Each wrist joint of a measuring suit ends in a round nylon housing, 24 mm in diameter, with an angle sensor's circuit board flush in its end face. Cover that end.

- Datum: the joint's axis on the end face; the lead leaves toward +y.
- The board's plug and socket need 3.5 mm of height, from x -4.5 to 4.5 and from y -5 to 7.
- The lead is 2.2 mm thick. It moves with the wrist all day, and no pull or sharp bend may reach the plug.
- The housing has 1.7 mm pilot holes, 5.5 mm deep, at x ±9.3, for 2.2 x 6.5 mm thread-forming screws with heads 4.2 mm wide and 1.8 mm high.
- Sleeves brush past, so screw heads should not stand out. Height at most 7 mm.
- The cover comes off with a screwdriver when a sensor is changed.
- 40 a year.

The plug sets the height: 3.5 mm of pocket under a 1.5 mm roof makes a disc 5 mm thick, 24 mm across like its housing.

The lead's way out does the strain relief. A slot 1.8 mm wide squeezes the 2.2 mm lead when the cap is screwed down. Toward the rim it flares on both sides with a radius of 2.5 mm, so sideways the lead bends round a curve and not over an edge. That saves a separate clamp. Toward the housing or away from it the mouth has square edges, so the lead needs slack outside the cap, enough to leave it straight.

The screws pass through 2 mm webs, which leaves 4.5 mm of thread in the 5.5 mm pilots. Their heads lie 3 mm deep in recesses that run out through the rim. The outer edge is rounded to 1.8 mm for passing sleeves.

At 40 a year I have it sintered in PA12: pocket, flared slot and side recesses come without tooling.

The model, in OpenSCAD:

```openscad
/* Small cap. z is the joint's axis; the housing's end face lies at z = -24.3, and the cap reaches from there to z = -29.3. */

$fn = 96;
eps = 0.01;

housing = 24;
screw_r = 9.3;
BEARING_W = 5;  // bearings 688
BEARING_GAP = 6;
LIP = 1.1;
WAVE_H = 0.9;
FRONT_BEARING = -(LIP + WAVE_H + BEARING_W);
SLEEVE_L = -FRONT_BEARING + BEARING_GAP + BEARING_W;
SHAFT_HEAD = 3.5;
AIR_GAP = 0.8;
CHIP_H = 1;
BOARD_T = 1.0;
HOUSING_L = SLEEVE_L + SHAFT_HEAD + AIR_GAP + CHIP_H + BOARD_T;
CAP_L = 5;
CAP_WEB = 2;
PLUG_H = 3.5;
CAP_FLARE = 2.5;
SCREW_CLEAR = 2.5;
SCREW_HEAD = 4.7;
LEAD_D = 2.2;
PINCH = 0.4;
EDGE_R = 1.8;

back = -HOUSING_L - CAP_L;
rim = housing / 2;
grip = (LEAD_D - PINCH) / 2;

// A round disc with its back edge rounded.
module body() {
    translate([0, 0, back])
        rotate_extrude()
            hull() {
                square([rim - EDGE_R, CAP_L]);
                translate([0, EDGE_R]) square([rim, CAP_L - EDGE_R]);
                translate([rim - EDGE_R, EDGE_R]) circle(EDGE_R);
            }
}

// grips the lead, and lets it bend over a radius on its way out
module lead_slot() {
    difference() {
        union() {
            translate([-grip - CAP_FLARE, rim - CAP_FLARE])
                square([2 * (grip + CAP_FLARE), rim]);
            translate([-grip, 0])
                square([2 * grip, rim]);
        }
        for (side = [-1, 1])
            translate([side * (grip + CAP_FLARE), rim - CAP_FLARE])
                circle(CAP_FLARE);
    }
}

// Room for a screw's head, open to the rim.
module head_slot() {
    hull()
        for (x = [screw_r, screw_r + 6])
            translate([x, 0]) circle(d = SCREW_HEAD);
}

difference() {
    body();

    translate([-4.5, -5, -HOUSING_L - PLUG_H])
        cube([9, 12, PLUG_H + eps]);

    translate([0, 0, -HOUSING_L - PLUG_H])
        linear_extrude(PLUG_H + eps)
            lead_slot();

    for (a = [0, 180])
        rotate([0, 0, a]) {
            translate([screw_r, 0, back - eps])
                cylinder(d = SCREW_CLEAR, h = CAP_L + 2 * eps);
            translate([0, 0, -HOUSING_L - CAP_WEB - CAP_L])
                linear_extrude(CAP_L)
                    head_slot();
        }
}
```
